Between the motor's reduction and the sweeping roller there is a distance to bridge. This gear does it; it changes no ratio of its own. 50,000 a year.

It turns on a fixed 2 mm steel pin in a greased case, with 4.9 mm of room along the pin.
- Driver: an acetal pinion, 12 teeth, module 0.6, profile shift +0.3, 14.4 mm away.
- Driven: an acetal gear on the roller, 30 teeth, module 0.6, shift +0.3, 4.4 mm wide, 19.8 mm away, almost exactly opposite the driver.

In normal work the roller takes 0.05 N·m at 1,250 rpm. Hair or a rug's fringe can jam it, and the torque then reaches 0.25 N·m until the motor is cut off.

The two centre distances settle the size: 14.4 - 3.6 and 19.8 - 9 both give a pitch radius of 10.8 mm, which is 36 teeth at module 0.6. A shift of -0.3 matches both mates.

Both mates are acetal, and acetal wears when it runs on itself. Nylon (PA6) against it runs longer and quieter.

A jam puts 0.25 N·m / 9 mm = 28 N on a tooth, which an idler bends both ways. Over the 4.4 mm face that is about 30 MPa; in normal work it is 6 MPa. With the mates on opposite sides their forces add up, so the pin carries 56 N, or 6 MPa in the bore, for the moment of a jam.

The face is as wide as the roller's gear and leaves 0.5 mm of end play. The bore is 2.12 mm.

It is injection moulded, cored from one side to a 1.8 mm web with a 1.6 mm rim, so that no thick section pulls the teeth out of round.

The part in build123d (millimetres):

```python
"""Idler gear."""

import functools
import math
from build123d import *

DRAFT = 0.6
IDLER = (36, 0.6, -0.3)
TOOTH_PLAY = 0.05
GEAR_PIN = 2


def polar(r, angle, about=(0, 0)):
    return (about[0] + r * math.cos(math.radians(angle)), about[1] + r * math.sin(math.radians(angle)))


def poly(*points, r=0):
    """A closed outline; a pair of points in a list is an arc through the first to the second."""
    edges, here = [], points[0]
    for step in (*points[1:], points[0]):
        arc = isinstance(step, list)
        there = step[1] if arc else step
        if math.dist(here, there) > 1e-6:
            edges.append(Edge.make_three_point_arc(here, step[0], there) if arc else Edge.make_line(here, there))
        here = there
    face = Face(Wire(edges))
    return face.fillet_2d(r, face.vertices()) if r else face


def disc(d, at=(0, 0)):
    return Pos(*at) * Face(Wire.make_circle(d / 2))


def faces_of(outlines):
    return [f for o in outlines for f in faces_of(o)] if isinstance(outlines, (list, tuple)) else list(outlines.faces())


def upward(face):
    return face if face.normal_at().Z > 0 else -face


def pitch_r(gear):
    return gear[0] * gear[1] / 2


def tip_r(gear):
    return pitch_r(gear) + gear[1] * (1 + gear[2])


def root_r(gear):
    return pitch_r(gear) - gear[1] * (1.25 - gear[2])


def teeth(gear):
    """20 degree involute teeth, the first on +x."""
    count, module, shift = gear
    pressure = math.radians(20)
    base, root, tip = pitch_r(gear) * math.cos(pressure), root_r(gear), tip_r(gear)
    involute = lambda a: math.tan(a) - a
    half = lambda r: math.degrees((math.pi / 2 + 2 * shift * math.tan(pressure) - TOOTH_PLAY / module) / count + involute(pressure) - involute(math.acos(min(base / r, 1))))
    low = max(base, root)
    middle, points = (low + tip) / 2, []
    for k in range(count):
        at = lambda r, side: polar(r, 360 * k / count + side * half(r))
        points += [at(root, -1), at(low, -1), [at(middle, -1), at(tip, -1)], at(tip, 1), [at(middle, 1), at(low, 1)], at(root, 1)]
    return poly(*points)


def prisms(outlines, start, end, draft=DRAFT, on=Plane.XY):
    plane, way, solids = on.offset(start), on.z_dir * math.copysign(1, end - start), []
    for face in faces_of(outlines):
        solid = extrude(plane * upward(face), abs(end - start), dir=way, mode=Mode.PRIVATE).solid()
        if draft:
            sides = [f for f in solid.faces() if abs(f.normal_at().dot(way)) < 0.5]
            solid = solid.draft(sides, Plane(plane.origin, z_dir=way), draft)
        solids.append(solid)
    return solids


def pad(*args, **words):
    add(prisms(*args, **words))


def pocket(*args, **words):
    add(prisms(*args, **words), mode=Mode.SUBTRACT)


def rods(d, places, start, end, on=Plane.XY):
    return prisms([disc(d, at) for at in places], start, end, 0, on)


def bore(*args, **words):
    add(rods(*args, **words), mode=Mode.SUBTRACT)


def built(make):
    """Each piece is built once."""
    return functools.cache(make)


GEAR_BORE = GEAR_PIN + 0.12
IDLER_W = 4.4


def wheel_body(gear, z0, z1, hub_d, hollow_from):
    """A toothed rim on a web, cored out from one side."""
    pad(teeth(gear), z0, z1, 0)
    floor = z0 + 1.8 if hollow_from == z1 else z1 - 1.8
    pocket(disc(2 * root_r(gear) - 3.2) - disc(hub_d), hollow_from, floor)


@built
def make_idler_gear():
    with BuildPart() as piece:
        wheel_body(IDLER, 0, IDLER_W, 5, 0)
        bore(GEAR_BORE, [(0, 0)], 0, IDLER_W)
    return piece.part


result = make_idler_gear()
```
